- Inner wall of a chain bay in a four-wheeled robot's base. It carries two axle bearings and the gearmotor that drives both axles by chain.
- Datum: on the road midway between the axles; y forward, z up.
- Axles at y ±228.6, z 180. Each two-bolt flange bearing has M10 bolts 90 apart, fore and aft, and a turning ring 28.2 across.
- Gearmotor: 20 mm shaft at y 0, z 275; four M8 on a 104 circle. It must move 4 down and 12 up to tension the chains.
- It stands on the floor at z 121.5. Two 30 mm square cross tubes rest on it at z 335, centred at y -130 and 10.
- The bow slopes forward 23.5 degrees from y 330 at the floor. A tow eye outside it, at z 155 to 205, needs backing.
- Loads: 80 N m motor torque, 2.3 kN chain pull, 1.8 kN at a bearing.
- Wet, oily bay. 40 a year.

One flat plate holds both bearings and the motor, so a single laser cut sets the distances between the shafts. I use 4 mm S235, which welds to floor and tubes and is powder coated afterwards.

The motor's holes are slots with 16 mm of travel, all upright, so raising the motor tightens both chains at once. Torque and chain pull together put at most 80 / 0.052 / 4 + 2,300 / 4 = 960 N on an M8, about 30 MPa on the slot's wall. The wall stops the motor only fore and aft; up and down, the screws' grip must hold it. An M8 of grade 8.8 tightened to 16 kN grips with 1,600 N at a friction of 0.1, more than the whole 960 N. That holds only on bare steel: powder coat creeps under a tight screw and slackens it. Both faces must therefore be masked round these slots before coating, and oiled against rust; the friction of 0.1 allows for the oil.

The axle holes are 36 mm and clear the turning rings by 3.9 mm. The 12.5 mm holes beside them take the collars of M10 weld nuts, so bearings bolt on from one side.

The top rises as a tower, 220 mm long, under the two tubes; elsewhere the plate stops at z 220. A tongue runs forward to the bow and backs the tow eye. Two windows of 140 × 60 mm save about 0.5 kg. There is also a 76 mm hole behind the motor's shaft.

The model, in CadQuery:

```python
"""Inner plate. The inner wall of a chain bay, drawn in the robot's y and z"""

import math
import cadquery as cq

CLEAR = {3: 3.4, 4: 4.5, 5: 5.5, 6: 6.6, 8: 9, 10: 11}
WELD_NUT_HOLE = 12.5
TYRE_D = 360
AXLE_Z = TYRE_D / 2
CHAIN_P = 12.7
CHAIN_LINKS = 56
TEETH = 17
WHEELBASE = 36 * CHAIN_P
CHAIN_C = (CHAIN_LINKS - TEETH) / 2 * CHAIN_P
CHAIN_SLOPE = math.degrees(math.acos(WHEELBASE / 2 / CHAIN_C))
MOTOR_Z = AXLE_Z + CHAIN_C * math.sin(math.radians(CHAIN_SLOPE))
MOTOR_PCD = 104
TENSION = (-4, 12)
UCFL_BOLTS = 90
AXLE_D = 20
TUB_FLOOR = 121.5
TUB_FRONT = 330
TUB_RAKE = 23.5
PLATE_T = 4
PLATE_HALF = 295
PLATE_TOP = 220
TOWER = (-160, 60)
EYE_Z = 180
EYE_FOOT = 50
TUBE_Z = 335


def sin(a):
    return math.sin(math.radians(a))


def cos(a):
    return math.cos(math.radians(a))


def circle_of(pcd, count, first=45):
    return [(pcd / 2 * cos(first + k * 360 / count), pcd / 2 * sin(first + k * 360 / count)) for k in range(count)]


AXLES = (WHEELBASE / 2, -WHEELBASE / 2)

travel = TENSION[1] - TENSION[0]
motor_mid = MOTOR_Z + sum(TENSION) / 2
tongue = [(TUB_FRONT + (z - TUB_FLOOR) * sin(TUB_RAKE) / cos(TUB_RAKE), z)
          for z in (EYE_Z - EYE_FOOT / 2, EYE_Z + EYE_FOOT / 2)]  # backs the tow eye

plate = (
    cq.Workplane("XY")
    .polyline([(-PLATE_HALF, TUB_FLOOR), (PLATE_HALF, TUB_FLOOR), *tongue, (PLATE_HALF, PLATE_TOP), (TOWER[1] + 80, PLATE_TOP),
               (TOWER[1], TUBE_Z), (TOWER[0], TUBE_Z), (TOWER[0] - 60, PLATE_TOP), (-PLATE_HALF, PLATE_TOP)])
    .close()
    .pushPoints([(y, AXLE_Z) for y in AXLES])
    .circle(AXLE_D / 2 + 8)
    .pushPoints([(y + side * UCFL_BOLTS / 2, AXLE_Z) for y in AXLES for side in (-1, 1)])
    .circle(WELD_NUT_HOLE / 2)
    .pushPoints([(y, AXLE_Z - 8) for y in (-80, 80)])
    .slot2D(140, 60)  # windows
    .pushPoints([(-108, MOTOR_Z - 4)])
    .circle(38)
    .pushPoints([(0, motor_mid)])
    .slot2D(travel + AXLE_D + 12, AXLE_D + 12, 90)
    .pushPoints([(y, motor_mid + z) for y, z in circle_of(MOTOR_PCD, 4)])
    .slot2D(travel + CLEAR[8], CLEAR[8], 90)  # raising the motor tightens both chains
    .extrude(PLATE_T)
)

result = plate
```
